Two needle valves on a vacuum oven's panel set pumping and nitrogen purging by hand. This part is the housing of each.

Distances are along the valve's axis from the back of the 1.2 mm panel, which has a 12.5 mm hole.

- Stem: M8 × 1 thread, working between 3.7 and 15.7 mm in front. Its O-ring runs in a 6 mm bore, from 2.5 to 7.5 mm behind. Its 40° needle shuts on a 3 mm edge 21.8 mm behind.
- Stem's stop cap: 6.5 mm of M12 × 1 thread, starting 7.2 mm in front.
- Manifold: a 10 mm bore, its face 32.8 mm behind, ±3 mm. A cross gallery opens 12.1 mm inside.
- Hose tube: an elbow under the valve, its R 1/8 tail pointing up, 16 mm behind; its seat is 11 mm below the axis.
- Vacuum to 1 mbar, nitrogen to 0.34 bar, water vapour; no zinc or paint.
- 800 a year.

The body is turned from 22 mm hexagon bar in 303 stainless, which machines freely and resists the vapour. One flat, 11 mm from the axis, seats the elbow; the others take a spanner.

The needle must meet its seat squarely. The stem's thread, the 6 mm bore and the 3 mm seat are therefore cut in one chucking.

The M12 × 1 nose is 13 mm long. Panel and nut take 7.2 mm, which leaves 5.8 mm for the cap. A 2 mm undercut at its root lets the nut pull down on the thin panel.

The tail plugs into the manifold, so the body can be turned until its port points down. It is 9.9 mm in diameter and 16 mm long, with its ring centred 4 mm from the end. Over the ±3 mm the ring sits 4.2 to 10.2 mm deep, short of the gallery. The 7.6 mm groove leaves 1.2 mm for a 1.5 mm cord, a 20% squeeze.

The Rp 1/8 side port meets the bore between seat and stem seal.

The model, in FreeCAD:

```python
"""Valve body. Angle pattern: the tail plugs into the manifold on an O-ring, the side port (Rp 1/8) leads to the hose tube.
z = 0 is the back of the panel, +z points to its front and +y is up in the oven. UP, DOWN and REAR name the model's +z, -z and +y"""

import math

import FreeCAD as App
import Part
from FreeCAD import Vector

UP = Vector(0, 0, 1)
DOWN = Vector(0, 0, -1)
REAR = Vector(0, 1, 0)
PIPE8 = 9.73
PIPE8_DRILL = 8.8
POINT = math.tan(math.radians(31))  # height of a drill's cone over its radius
VALVE_HEX, VALVE_L, TAIL_L, NOSE_D, NOSE_L, UNDERCUT = 22, 28, 16, 12, 13, 2
TAIL_D = 9.9
TAIL_BORE = 4
TAIL_GROOVE_D = 7.6
ORIFICE_END = -24
TAIL_END = -VALVE_L - TAIL_L
TAIL_RING_Z = TAIL_END + 4
STEM_THREAD, STEM_TAP, SEAL_BORE, SEAL_DRILL, SEAL_END, ORIFICE = 8, 10.5, 6, 5.8, -21, 3
SIDE_PORT_Z, SIDE_PORT_TAP = -16, 9.5
RING_GROOVE_W = 2


def turned(steps, at=Vector(0, 0, 0), along=UP, seam=REAR):
    """A solid of revolution about the line through at, from (diameter, height) pairs. Its seam lies on the given side."""
    profile = [(0, steps[0][1])] + [(d / 2, z) for d, z in steps if d] + [(0, steps[-1][1])]
    points = [at + seam * r + along * z for r, z in profile]
    section = Part.Face(Part.makePolygon(points + [points[0]]))
    return section.revolve(at, along, 360)


def drilled(at, along, d, depth, tap=None, tap_depth=0, seam=REAR):
    mouth = [(tap, 0), (tap, tap_depth), (d, tap_depth)] if tap else [(d, 0)]
    return turned(mouth + [(d, depth), (0, depth + d / 2 * POINT)], at, along, seam)


def groove(d, root, start, end):
    return rod(2 * d, start, end).cut(rod(root, start, end))


def rod(d, start, end):
    return turned([(d, start), (d, end)])


def hexagon(flats, start, end):
    radius = flats / 2 / math.cos(math.radians(30))
    points = [
        Vector(radius * math.cos(math.radians(60 * i)), radius * math.sin(math.radians(60 * i)), start)
        for i in range(6)
    ]
    section = Part.Face(Part.makePolygon(points + [points[0]]))
    return section.extrude(Vector(0, 0, end - start))


TAIL_STEPS = [(TAIL_D - 1, TAIL_END), (TAIL_D, TAIL_END + 1), (TAIL_D, -VALVE_L)]

body = hexagon(VALVE_HEX, -VALVE_L, 0)
body = body.fuse(turned([(NOSE_D - 1.5, 0), (NOSE_D - 1.5, UNDERCUT), (NOSE_D, UNDERCUT), (NOSE_D, NOSE_L - 0.7), (NOSE_D - 1.4, NOSE_L)]))
body = body.fuse(turned(TAIL_STEPS))

for tool in [
    groove(TAIL_D, TAIL_GROOVE_D, TAIL_RING_Z - RING_GROOVE_W / 2, TAIL_RING_Z + RING_GROOVE_W / 2),
    drilled(Vector(0, 0, TAIL_END), UP, TAIL_BORE, ORIFICE_END - TAIL_END),
    drilled(Vector(0, 0, NOSE_L), DOWN, STEM_THREAD - 1, STEM_TAP + 2, STEM_THREAD, STEM_TAP),
    drilled(Vector(0, 0, NOSE_L), DOWN, SEAL_DRILL, NOSE_L - SEAL_END),
    rod(SEAL_BORE, SEAL_END + 1, NOSE_L),
    rod(ORIFICE, ORIFICE_END, 0),
    drilled(Vector(0, -VALVE_HEX / 2, SIDE_PORT_Z), REAR, PIPE8_DRILL, SIDE_PORT_TAP + 1.5, PIPE8, SIDE_PORT_TAP, seam=UP),
]:
    body = body.cut(tool)

result = body
Part.show(result)
```
